Carries a removable washing head in front of a vertical guide. Datum: the head's clamp axis, at the top face of its round holder; y to the rear, z up.

- Mounting face behind, at y 93: four M3 screws at x ±10, z 18 and 38, driven from the front.
- The holder, 62 mm wide, slides in from the front. Two 8 mm pins stand 10 mm up from it, at y 0 and -17, and must guide it. A knob with a 14 mm collar clamps it from above.
- Three M4 screws at (±18, -10) and (0, 26) press on the holder to level it.
- A tubing bar hangs underneath: top at z -6, y 36 to 52, M4 screws from below at (±10, 47).
- A thin shutter screws on at y 83, M2.5, at (-25, z 18), (-25, z 38), (17, z 18).
- Passes a window 64 wide at y 67 to 77; top there at most z 18.
- 100 N down at y -54. Buffer spray. 500 a year.

The holder's seat and the tubing bar's seat must be parallel, and both square to the guide face, or needles and seals meet at an angle. One milled piece of 6061 aluminium keeps them so; it is anodised against spray.

The plate is 58 mm wide, which leaves 3 mm each side in the window, and 12 mm thick. With 100 N at the head's front, 137 mm from the rear block, the stress there is 13,700 / (58 x 12² / 6) = 10 MPa. Thickness therefore serves stiffness and the levelling threads, and keeps the plate's top 2 mm above the pins, so that the knob clamps the plate.

A slot 8.1 mm wide, open at the front, guides both pins, so the holder slides straight and cannot turn. It ends about 1 mm behind the clamp pin, so the slot does not fix the head's depth.

A 10 mm thick block rises at the rear for the guide screws, countersunk so the shutter's face stays clear. A 6 mm pad underneath meets the tubing bar.

CAD program (CadQuery, mm):

```python
"""Arm. The origin lies 14 in front of the brief's datum and 32 below it."""

import cadquery as cq

BOTH = (-1, 1)
COARSE = {2: 0.4, 2.5: 0.45, 3: 0.5, 4: 0.7, 5: 0.8}
COUNTERSINK = {3: 6.9, 4: 9.2}


def square(pitch, x=0, y=0):
    return [(x + i * pitch / 2, y + j * pitch / 2) for i in BOTH for j in BOTH]


TOWER_X = 102
GUIDE_H = 13
BLOCK_HOLES = square(20)
HEAD = cq.Vector(TOWER_X, 69, 124)
HEAD_D = 100
HEAD_H = 26
BAR_D = 16
HOLDER_Y = 14
HOLDER_T = 6
TONGUE_D = 8
ARM_Z, ARM_T, ARM_W, NOSE_R, ARM_BACK_T = HEAD_H + HOLDER_T, 12, 58, 26, 10
BAR_SCREWS = [(s * 10, HEAD_D / 2 + 11) for s in BOTH]
LEVEL_SCREWS = [(-18, 4), (18, 4), (0, 40)]
LIFT = cq.Vector(TOWER_X, 192, 184)
BRACKET_T = 3
ARM_END = LIFT.y - GUIDE_H - BRACKET_T - HEAD.y

ARM_SCREWS = [(x, LIFT.z - HEAD.z + z) for x, z in BLOCK_HOLES]
ARM_FACE = ARM_END - ARM_BACK_T
SHUTTER_SCREWS = [(x, ARM_SCREWS[i][1]) for x, i in ((-25, 0), (-25, 1), (17, 0))]

nose = HOLDER_Y + 2

# Plate with a round nose, slotted for the holder's two pins
arm = (
    cq.Workplane("XY", origin=(0, 0, ARM_Z))
    .moveTo(-NOSE_R, nose)
    .threePointArc((0, nose - NOSE_R), (NOSE_R, nose))
    .lineTo(ARM_W / 2, HEAD_D / 2)
    .lineTo(ARM_W / 2, ARM_END)
    .lineTo(-ARM_W / 2, ARM_END)
    .lineTo(-ARM_W / 2, HEAD_D / 2)
    .close()
    .extrude(ARM_T)
)
slot_d = TONGUE_D + 0.1
slot_reach = HOLDER_Y + 1 - (nose - NOSE_R)
slot = (
    cq.Workplane("XY", origin=(0, nose - NOSE_R, ARM_Z))
    .slot2D(2 * slot_reach + slot_d, slot_d, 90)
    .extrude(ARM_T)
)
arm = arm.cut(slot)

# Bar under the plate and upright back
bar = cq.Workplane("XY", origin=(0, HEAD_D / 2 + 1, HEAD_H)).box(
    ARM_W, BAR_D - 1, ARM_Z - HEAD_H, centered=(True, False, False)
)
back = cq.Workplane("XY", origin=(0, ARM_FACE, ARM_Z)).box(
    ARM_W, ARM_BACK_T, ARM_SCREWS[1][1] + 6 - ARM_Z, centered=(True, False, False)
)
arm = arm.union(bar).union(back)

# Tapped holes for the bar screws, from below, each with its deeper pilot
under = cq.Workplane("XY", origin=(0, 0, HEAD_H))
arm = (
    arm.copyWorkplane(under)
    .pushPoints(BAR_SCREWS)
    .circle(4 / 2)
    .cutBlind(10.5)
    .copyWorkplane(under)
    .pushPoints(BAR_SCREWS)
    .circle((4 - COARSE[4]) / 2)
    .cutBlind(10.5 + 2 * COARSE[4])
)

# Levelling screws, tapped through the plate
arm = (
    arm.copyWorkplane(cq.Workplane("XY", origin=(0, 0, ARM_Z + ARM_T)))
    .pushPoints(LEVEL_SCREWS)
    .hole(4, ARM_T + 1.5)
)

# Countersunk holes and tapped shutter holes in the back
face = cq.Workplane("XZ", origin=(0, ARM_FACE, 0))
arm = (
    arm.copyWorkplane(face)
    .pushPoints(ARM_SCREWS)
    .cskHole(3.4, COUNTERSINK[3], 90)
    .copyWorkplane(face)
    .pushPoints(SHUTTER_SCREWS)
    .hole(2.5, 6)
    .copyWorkplane(face)
    .pushPoints(SHUTTER_SCREWS)
    .hole(2.5 - COARSE[2.5], 6 + 2 * COARSE[2.5])
)

result = arm
```
